Five identical pins in each robot hold the ends of its levelling rods and the lower end of its balancer, so we need 2,500 a year. Measure from the casting's face. Each casting offers a 40 H7 bore, at least 54 deep, and an M8 set screw square to it, 29 below the face.

Above the face a rod's eye swings on a sealed bearing, 35 bore and 28 wide, which sits from 14 to 42. An M35 x 1.5 locknut, 8 high, holds it. The eye's inner side begins at 7 with an opening of 62, and its cap closes at 53. The worst load is the balancer's: 21.2 kN across the pin at the bearing's middle, always pulling. A pin must not creep out of its casting.

The pull acts 28 mm above the face, so the pin is a short cantilever: 21.2 kN x 28 mm = 594 N m. In a 40 mm shank that makes 95 MPa at the face, which suits 42CrMo4.

The shank is 50 mm long and ground 0.06 mm over the bore for a press fit. A groove, 10 mm wide and 34 mm in diameter, lies under the set screw, whose point then blocks the pin from walking out. Even if the whole 594 N m reached the groove, it would see 154 MPa.

Above the face a 46 mm collar goes through the eye's opening with 8 mm to spare all round, and stops the bearing at 14. The 35 mm end takes both bearing and locknut, and finishes at 52, 1 mm short of the cap. The pin is turned from bar, shank first, then gripped by it for the other end.

The model, in build123d:

```python
"""Rod pin."""

from build123d import *

LEAD_IN = 1
PRESS = 0.06
ROD_BEARING = (35, 72, 28)
ROD_NUT = (35, 52, 8, 1.5)
PIN_D, PIN_L, PIN_STANDOFF = 40, 50, 30  # rod pins: pressed shank; from the casting's face to the rod's middle
PIN_GROOVE_D, PIN_GROOVE_Z = 34, (-34, -24)  # for the set screw that keeps a pin from walking out
EYE_BEARING_Z = -16


def turned(*profile):
    """A solid of revolution about z through points (radius, z)."""
    with BuildPart() as part:
        with BuildSketch(Plane.XZ):
            Polygon(*profile, align=None)
        revolve(axis=Axis.Z)
    return part.part


def stepped(start, *steps, edge=LEAD_IN):
    """The outline of a shaft from z = start through steps (diameter, end), with its outer corners chamfered."""
    points = []
    for k, (d, end) in enumerate(steps):
        before, after = steps[k - 1][0] if k else 0, steps[k + 1][0] if k + 1 < len(steps) else 0
        points += [(d / 2 - edge, start), (d / 2, start + edge)] if d - before > 2 * edge else [(d / 2, start)]
        points += [(d / 2, end - edge), (d / 2 - edge, end)] if d - after > 2 * edge else [(d / 2, end)]
        start = end
    return points


def shaft(start, *steps):
    return turned((0, start), *stepped(start, *steps), (0, steps[-1][1]))


PIN_COLLAR = PIN_STANDOFF + EYE_BEARING_Z
PIN_NUT_Z = PIN_COLLAR + ROD_BEARING[2]
PIN_END = PIN_NUT_Z + ROD_NUT[2] + 2

shank = PIN_D + PRESS

result = shaft(-PIN_L, (shank, PIN_GROOVE_Z[0]), (PIN_GROOVE_D, PIN_GROOVE_Z[1]), (shank, 0), (PIN_D + 6, PIN_COLLAR), (ROD_BEARING[0], PIN_END))
```
